In a twin-piston concrete pump, this piece holds the drive ends of both concrete cylinders and closes one side of the flushing box behind them. The datum is midway between the cylinder axes, which lie at y = ±130. Each cylinder has a 220 mm spigot behind a 230 mm shoulder. Four M24 tie rods at (±235, ±100), tightened to 80 kN each, pull the piece against the shoulders. The flushing box, 576 mm wide, is welded to its back, and the box's lid lies 145 mm above the axes with M8 screws at y = ±200. It stands in water; 25 are made a year.

The tie rods' 320 kN must reach two narrow shoulders. Each takes 160 kN on π/4 × (230² − 220.3²) = 3,430 mm², which is 47 MPa. S355 bears that without a hardened seat.

The piece is a 25 mm plate of 600 x 290 mm, laser cut. The bores are 220.3 mm: they only locate the cylinders, and the clamped shoulders close the joint, so a cut bore is good enough and boring is saved. A bridge of 39.7 mm remains between the bores, and about 22 mm between a bore and the nearest 26 mm rod hole. The top edge lies at the lid's height and has two M8 holes, 17 mm deep, so the lid needs no flange. Paint protects it with the welded box.

The part in CadQuery (millimetres):

```python
"""Water box rear."""

import cadquery as cq

SIDES = (-1, 1)


def grid(u, v, centre=(0, 0)):
    """Four points u by v apart, or two if one of these is 0."""
    return sorted({(centre[0] + a * u / 2, centre[1] + b * v / 2) for a in SIDES for b in SIDES})


CLEAR = {3: 3.2, 5: 5.5, 6: 6.6, 8: 9, 10: 11, 12: 13.5, 16: 17.5, 20: 22, 24: 26}
LASER_PLAY = 0.3
PUMP_Y = 130
SPIGOT_D = 220
TIE_RODS = grid(470, 200)
PUMP_PLATE = (600, 290)
PUMP_PLATE_T = 25
WATER_BOX_LENGTH = 220
LID_BOLTS = grid(WATER_BOX_LENGTH + PUMP_PLATE_T, 400)

PUMP_AXES = grid(2 * PUMP_Y, 0)

result = (
    cq.Workplane("XY")
    .box(PUMP_PLATE_T, *PUMP_PLATE)
    .edges("|X")
    .fillet(10)
    .faces(">X")
    .workplane(origin=(0, 0, 0))
    .pushPoints(PUMP_AXES)
    .hole(SPIGOT_D + LASER_PLAY)
    .faces(">X")
    .workplane(origin=(0, 0, 0))
    .pushPoints(TIE_RODS)
    .hole(CLEAR[24])
    .faces(">Z")
    .workplane(origin=(0, 0, 0))
    .pushPoints([(0, v) for _, v in LID_BOLTS[:2]])
    .hole(8, 17)
)
```
